Design the hand-turned lock that holds a drone's folding arm straight. Distances run outward along the arm from the joint's stop faces. The inner half carries an M42 x 2 male thread from -16 to -8.5 mm, and an O-ring from -19 to -16 mm that stands 21.5 mm from the axis. The outer half has a 19.5 mm radius up to 14 mm, then a cone down to 17 mm radius at 18 mm, and stays at 17 mm beyond. A screw head at 54 mm ends the lock's travel; a catch begins at -23 mm. The lock must pull the faces together without play and carry 28 N m of bending, then slide outward off the joint. Gloved hands work it in dust and spray. 1,200 a year.

The thread on one half and the cone on the other suggest a union nut: it screws onto the thread and pulls on the cone, which centres the halves and shuts the faces.

It is turned from thick 6061 tube. Thread and cone are cut in one chucking so that they share an axis, and the piece is then anodised.

The outside is 46 mm. The thinnest loaded wall, at the thread relief, is 1.8 mm, and 28,000 / 2,660 mm³ gives 11 MPa. The sleeve runs from -20 to 21 mm: its mouth covers the O-ring with 0.25 mm of squeeze and stays clear of the catch. It comes free after four turns and moves 33 mm in all, until its inner end is 13 mm past the faces.

The bore clears the barrel before the cone and the shank beyond it by 0.1 mm, so it slides freely until tightened. Sixteen flutes, 1 mm deep, give a glove its grip.

CAD program (CadQuery, mm):

```python
"""Lock sleeve."""

import cadquery as cq

BARREL_R = 19.5
SOCKET_R = 17
RELIEF_X = 8.5
LOCK_THREAD = 42
LOCK_SPAN = (-16, -RELIEF_X)
LOCK_R, CONE_X, CONE_RUN = LOCK_THREAD / 2, 14, 1.6  # the cone's length for each millimetre of radius
LOCK_CONE = [(BARREL_R, CONE_X), (SOCKET_R, CONE_X + CONE_RUN * (BARREL_R - SOCKET_R))]
LOCK_RELIEF = (LOCK_SPAN[1], -5, LOCK_R + 0.2)
SLEEVE_R, SLEEVE_ENDS, SLEEVE_MOUTH_R, SLEEVE_PLAY = 23, (-20, 21), 21.25, 0.1
FLUTES, FLUTE_D, FLUTE_DEPTH, FLUTE_L = 16, 8, 1, 24
SLEEVE_OUT = [(SLEEVE_R - 0.3, SLEEVE_ENDS[0]), (SLEEVE_R, SLEEVE_ENDS[0] + 0.3), (SLEEVE_R, SLEEVE_ENDS[1] - 2), (SLEEVE_R - 2, SLEEVE_ENDS[1])]
SLEEVE_IN = [(SLEEVE_MOUTH_R + 0.5, SLEEVE_ENDS[0]), (SLEEVE_MOUTH_R, SLEEVE_ENDS[0] + 1.2), (SLEEVE_MOUTH_R, LOCK_SPAN[0]), (LOCK_R, LOCK_SPAN[0]), (LOCK_R, LOCK_RELIEF[1]),
             (BARREL_R + SLEEVE_PLAY + 0.3, LOCK_RELIEF[1]), (BARREL_R + SLEEVE_PLAY, LOCK_RELIEF[1] + 1), *((r + SLEEVE_PLAY, x - CONE_RUN * SLEEVE_PLAY) for r, x in LOCK_CONE), (SOCKET_R + SLEEVE_PLAY, SLEEVE_ENDS[1])]


def half_section(outer, inner):
    """The section of a turned piece between its outer and its inner profile."""
    return cq.Workplane("XZ").polyline(outer + inner[::-1]).close()


sleeve = half_section(SLEEVE_OUT, SLEEVE_IN).revolve(360, (0, 0, 0), (0, 1, 0))

relief = (
    cq.Workplane("XY", origin=(0, 0, LOCK_RELIEF[0]))
    .circle(LOCK_RELIEF[2])
    .extrude(LOCK_RELIEF[1] - LOCK_RELIEF[0])
)

flutes = (
    cq.Workplane("XY", origin=(0, 0, SLEEVE_ENDS[1]))
    .polarArray(SLEEVE_R - FLUTE_DEPTH + FLUTE_D / 2, 0, 360, FLUTES)
    .circle(FLUTE_D / 2)
    .extrude(-FLUTE_L)
)

result = sleeve.cut(relief).cut(flutes)
```
